This part joins two suction bars to the stem of a palletizing gripper. 120 are needed a year, for a dusty packing hall.

Datum: the stem's axis and the bars' flat tops; X runs along the bars.
- Each bar has two top slots for M8 screws, 90 mm apart in Y. The nut strip in each slot has two M8 threads at X ±46.5.
- The front bar's centre is fixed at Y −90. The rear one must be settable by hand from Y +90 to +75.
- Above sits an 86 mm flange, 8 mm thick, with a 32 mm pilot 4 mm long. It has six 6.6 mm holes on a 72 mm circle, the first on +X, and a 5.1 mm clocking hole, 5 mm deep, at Y +33. M6 x 20 screws with 3.2 mm of washers go through it.
- The load bends the part with up to 30 N m at the flange's edge.

The two bars set the plan: clamp holes from Y −135 to +135 and X ±46.5 lead to a plate of 122 x 298 mm with 10 mm corners. It is milled from 6061-T6 plate in two set-ups.

The front bar gets four round 9 mm holes. The rear bar gets four slots of the same width with 15 mm of travel, so it can move in without being taken off.

Strength does not set the thickness. Across two clamp slots 104 mm of width remain, and 30 N m gives 30,000/(104 x 12²/6) = 12 MPa. The foot screws do: they reach 20 − 8 − 3.2 = 8.8 mm down, and a 12 mm plate, tapped right through, takes that length.

A 32.2 mm bore, 5 mm deep, centres the flange's pilot without bottoming. The 5 mm dowel is pressed into the plate, so the flange's looser hole drops over it.

The model, in CadQuery:

```python
"""Bridge plate."""

import math
import cadquery as cq

M6 = (6, 1, 5, 6.6)
M8 = (8, 1.25, 6.8, 9)
DRILL_POINT = 140
LEAD_IN = 0.4
PIN_PRESS = 0.02
BAR_PITCH = 180
SLOT_Y = 45
PLATE_L, PLATE_W, PLATE_T, PLATE_R, EDGE_BREAK = 298, 122, 12, 10, 0.5
CLAMP_X, SPACING_TRAVEL = 46.5, 15
BAR_YS = (-BAR_PITCH / 2, BAR_PITCH / 2)
SLOT_YS = [y + s * SLOT_Y for y in BAR_YS for s in (-1, 1)]
CLAMPS = [(s * CLAMP_X, y) for y in SLOT_YS for s in (-1, 1)]
FOOT_PCD = 72
FOOT_SCREWS = 6
PILOT_D = 32
PILOT_L = 4
PILOT_PLAY = 0.2
FOOT_PIN_D, FOOT_PIN_L, FOOT_PIN_Y, FOOT_PIN_DEEP = 5, 10, 33, 4


def point_length(d):
    return d / 2 / math.tan(math.radians(DRILL_POINT / 2))


def drilled(d, depth, lead_in):
    """A hole down from z = 0 with its drill point, and a lead-in at its mouth."""
    return (
        cq.Workplane("XZ")
        .polyline([
            (0, 0),
            (d / 2 + lead_in, 0),
            (d / 2, -lead_in),
            (d / 2, -depth),
            (0, -depth - point_length(d)),
        ])
        .close()
        .revolve(360, (0, 0, 0), (0, 1, 0))
    )


plate = (
    cq.Workplane("XY")
    .box(PLATE_W, PLATE_L, PLATE_T, centered=(True, True, False))
    .edges("|Z").fillet(PLATE_R)
    .faces("|Z").edges().chamfer(EDGE_BREAK)
)

# pilot bore with its lead-in
plate = (
    plate.faces(">Z").workplane(origin=(0, 0, PLATE_T))
    .circle((PILOT_D + PILOT_PLAY) / 2)
    .cutBlind(-(PILOT_L + 1))
    .faces(">Z").edges("%CIRCLE").edges(cq.selectors.RadiusNthSelector(-1))
    .chamfer(LEAD_IN)
)

plate = (
    plate.faces(">Z").workplane(origin=(0, 0, PLATE_T))
    .pushPoints(CLAMPS[:4])
    .hole(M8[3])
    .faces(">Z").workplane(origin=(0, 0, PLATE_T))
    .pushPoints([(x, y - SPACING_TRAVEL / 2) for x, y in CLAMPS[4:]])  # the rear bar can be set closer
    .slot2D(SPACING_TRAVEL + M8[3], M8[3], 90)
    .cutThruAll()
    .faces(">Z").workplane(origin=(0, 0, PLATE_T))
    .polarArray(FOOT_PCD / 2, 0, 360, FOOT_SCREWS)
    .hole(M6[0])
)

foot_pin = drilled(FOOT_PIN_D - PIN_PRESS, FOOT_PIN_L - FOOT_PIN_DEEP + 1, LEAD_IN)
plate = plate.cut(foot_pin.translate((0, FOOT_PIN_Y, PLATE_T)))

result = plate
```
